The arm of a wall reading lamp links an upright pivot to the joint that aims the shade, and hides the mains leads.

Datum: centre of the arm's lower end, axis upright.
- Lower end: bonded in a socket 11.2 mm across and 21 mm deep. A cone-point M4 screw enters from the front, 17.5 mm up, and must fix the arm's angle and carry its earth.
- Upper end: centred 220 mm forward and 227 mm up, pointing forward and 30° above level.
- There it takes a hollow M9 × 1 tailpiece with 8 mm of thread. The tailpiece's tip stops 11.5 mm inside on a 118° conical seat, tightened to 2.5 N m.
- Leads in a 4.2 mm sleeve are pulled through after assembly.
- Load: 10 N hung up to 450 mm forward of the lower end, plus 0.6 kg of shade and joint, centred 300 mm forward. No yielding.
- Visible, black, handled daily indoors. 4,000 a year.

Two straight lines drawn from the given ends meet at 60°, so one bend is enough. I take S355 steel tube, 11.1 mm outside with a 2.1 mm wall, and bend it on a 60 mm radius, over five diameters, which keeps the section round. The straight parts are 66 mm and 219 mm long, long enough to clamp for bending and drilling.

At the foot, 10 N at 450 mm plus the lamp's own weight gives about 6.4 N m. Over a section modulus of 115 mm³ that is 56 MPa, far below yield.

The upper end is tighter: the M9 thread leaves 1.06 mm of steel beside it. The 8 mm tap drill goes 11 mm deep, and its own cone forms the tailpiece's seat, so no extra tool is needed. The 6.9 mm bore passes the sleeve easily.

A 2.5 mm hole near the foot takes the screw's point and squares the arm. The tube is powder-coated, with its fits left bare. The hole's rim must be bare too: the arm is earthed through the screw, as the bond in the socket may insulate.

CAD program (OpenSCAD, mm):

```openscad
// Arm.

$fn = 96;
BEND_FN = 360;  // fragments of a full turn of the bend
eps = 0.01;

CORE = 8;  // tap drill
BLOCK_H = 80;
BUSH_L = 20;
WEB_TOP = 53;
SOCKET_DEEP = 21;
TUBE_D = 11.112;
ARM_UP = 66;
ARM_R = 60;
ARM_BEND = 60;
ARM_RUN = 219;
TUBE_WALL = 2.1;
TAIL_THREAD = 9;  // tapped M9x1; the drill's cone is the tailpiece's seat
ARM_TAP = 9.5;
ARM_DRILL = 11;
INDEX_HOLE = 2.5;  // takes the point of a set screw, which fixes the arm's angle in its socket
SHOULDER_Z = WEB_TOP + BUSH_L;
CAP_T = BLOCK_H - SHOULDER_Z;
INDEX_Z = SOCKET_DEEP - CAP_T / 2;  // on the arm
POINT = tan(31);  // slope of a drill's cone
BEND_END = [ARM_R * (cos(ARM_BEND) - 1), 0, ARM_UP + ARM_R * sin(ARM_BEND)];
TAIL_END = BEND_END + ARM_RUN * [-sin(ARM_BEND), 0, cos(ARM_BEND)];

// A tapped hole, running down from z = 0.
module blind_hole(d, tapped, drilled) {
    core_r = CORE / 2;
    rotate_extrude()
        polygon([
            [0, eps],
            [d / 2, eps],
            [d / 2, -tapped],
            [core_r, -tapped],
            [core_r, -drilled],
            [0, -drilled - core_r * POINT],
        ]);
}

module tube_section() {
    difference() {
        circle(d = TUBE_D, $fn = 96);
        circle(r = TUBE_D / 2 - TUBE_WALL, $fn = 96);
    }
}

module tube() {
    linear_extrude(height = ARM_UP + eps)
        tube_section();

    translate([-ARM_R, 0, ARM_UP])
        rotate([90, 0, 0])
            rotate_extrude(angle = ARM_BEND, $fn = BEND_FN)
                translate([ARM_R, 0])
                    tube_section();

    translate(BEND_END)
        rotate([0, -ARM_BEND, 0])
            translate([0, 0, -eps])
                linear_extrude(height = ARM_RUN + eps)
                    tube_section();
}

module tail_hole() {
    translate(TAIL_END)
        rotate([0, -ARM_BEND, 0])
            blind_hole(TAIL_THREAD, ARM_TAP, ARM_DRILL);
}

module index_hole() {
    translate([0, 0, INDEX_Z])
        rotate([0, -90, 0])
            cylinder(d = INDEX_HOLE, h = TUBE_D);
}

module arm() {
    difference() {
        tube();
        tail_hole();
        index_hole();
    }
}

arm();
```
